Please design the arm that carries one motor of a 255 g quadcopter. Measure x along the arm from the craft's centre.

At x 72 sits the motor: base 15.5 mm across, four M2 screws from below on a 9 mm circle at 45 degrees to the arm, and a shaft end with a 3.6 mm clip that needs room in the middle. Its three leads lie on top of the arm in a sleeve 4.8 mm wide.

Two plates clamp the root from above and below as far out as x 29, with M2 screws at (14.0, -1.7) and (24.3, -1.9). Another M2 screw may be used at (17.9, -2.2). Seen from the centre, the root must stay between +38 and -52 degrees of the arm's axis, where its neighbours begin. A soft guard pushes over the outer end and must stay on without a fastener.

Worst load: 50 N upward at the outer end, x 87. Two of the four places are mirror images. We use 2,000 a year.

The 50 N landing decides the section. The weakest place is the outer root hole, 63 mm from the load, where 9.6 mm of width less the 2.2 mm hole remains. In 3.5 mm T700 carbon laminate the stress is 50 x 63 / (7.4 x 3.5² / 6) = 208 MPa, about a third of what the laminate bears.

The arm is routed flat, with no countersinks or chamfers, so it can be turned over for the mirrored places and one shape serves all four.

The root screws lie nearly 2 mm off the axis, so the shank starts in line with them and runs back toward the motor's centre. It tapers from 8 to 7 mm, still wider than the lead sleeve. The motor pad is 15.8 mm at its widest, with a 4 mm hole for the shaft's end. Just outside the motor's centre the outline narrows to a waist and widens again into a horn. The guard grips behind that.

CAD program (OpenSCAD, mm):

```openscad
// Arm.

$fn = 96;

WHEELBASE = 144;
MOTOR_R = WHEELBASE / 2;
ARM_ANGLE = 38;  // from the cross axis
ARM_T = 3.5;
M2_CLEAR = 2.2;
// the two standard M2 board squares
STACK = 20;
STACK_WIDE = 25.5;
ARM_SCREW = [18, 16.5];
// x, centre line, width
SHANK_FROM = [30, -1.75, 8];
SHANK_TO = [58, -0.5, 7];
ARM_ROOT = [[22, -7, 5], [11, -6, 1.5], [9, -1.8, 1.5], [11, 2.5, 1.5], [16.5, 4, 3]];
ARM_TIP = [[60, 3, 4], [67, 8, 3], [70.5, 8, 2], [73.5, 6.7, 1.5], [78.5, 7.5, 1.5], [87.5, -3.5, 1.5], [85, -6.5, 1.5],
           [77.5, -7, 2], [73.5, -6.3, 1.5], [67.5, -8, 3], [61, -4, 4]];
SHAFT_HOLE = 4;
MOTOR_PCD = 9;
eps = 0.01;

ARM_PLAN = concat(
    [[SHANK_FROM[0], SHANK_FROM[1] - SHANK_FROM[2] / 2, 0]],
    ARM_ROOT,
    [[SHANK_FROM[0], SHANK_FROM[1] + SHANK_FROM[2] / 2, 8],
     [SHANK_TO[0], SHANK_TO[1] + SHANK_TO[2] / 2, 0]],
    ARM_TIP,
    [[SHANK_TO[0], SHANK_TO[1] - SHANK_TO[2] / 2, 0]]
);

function xy(p) = [p[0], p[1]];
function unit(v) = v / norm(v);

// The points of the arc that rounds the corner between two neighbours.
function rounded(before, corner, after) =
    let (at = xy(corner), radius = corner[2])
    radius == 0 ? [at] :
    let (
        back = unit(xy(before) - at),
        on = unit(xy(after) - at),
        angle = acos(back * on),
        centre = at + unit(back + on) * radius / sin(angle / 2),
        start = at + back * radius / tan(angle / 2) - centre,
        sweep = sign(cross(-back, on)) * (180 - angle),
        steps = max(2, ceil($fn * abs(sweep) / 360))
    )
    [for (i = [0:steps])
        let (a = sweep * i / steps)
        centre + [start[0] * cos(a) - start[1] * sin(a), start[0] * sin(a) + start[1] * cos(a)]];

// A face through corners [x, y, radius]: straight sides, joined by arcs.
module outline(points) {
    n = len(points);
    polygon([for (i = [0:n - 1])
        each rounded(points[(i + n - 1) % n], points[i], points[(i + 1) % n])]);
}

module root_holes() {
    rotate(ARM_ANGLE)
        for (p = [[STACK / 2, STACK / 2], [STACK_WIDE / 2, STACK_WIDE / 2], ARM_SCREW])
            translate([p[0], -p[1]])
                circle(d = M2_CLEAR);
}

module motor_holes() {
    translate([MOTOR_R, 0]) {
        for (k = [0:3])
            rotate(45 + 90 * k)
                translate([MOTOR_PCD / 2, 0])
                    circle(d = M2_CLEAR);
        circle(d = SHAFT_HOLE);
    }
}

difference() {
    linear_extrude(height = ARM_T)
        outline(ARM_PLAN);
    translate([0, 0, -eps])
        linear_extrude(height = ARM_T + 2 * eps) {
            root_holes();
            motor_holes();
        }
}
```
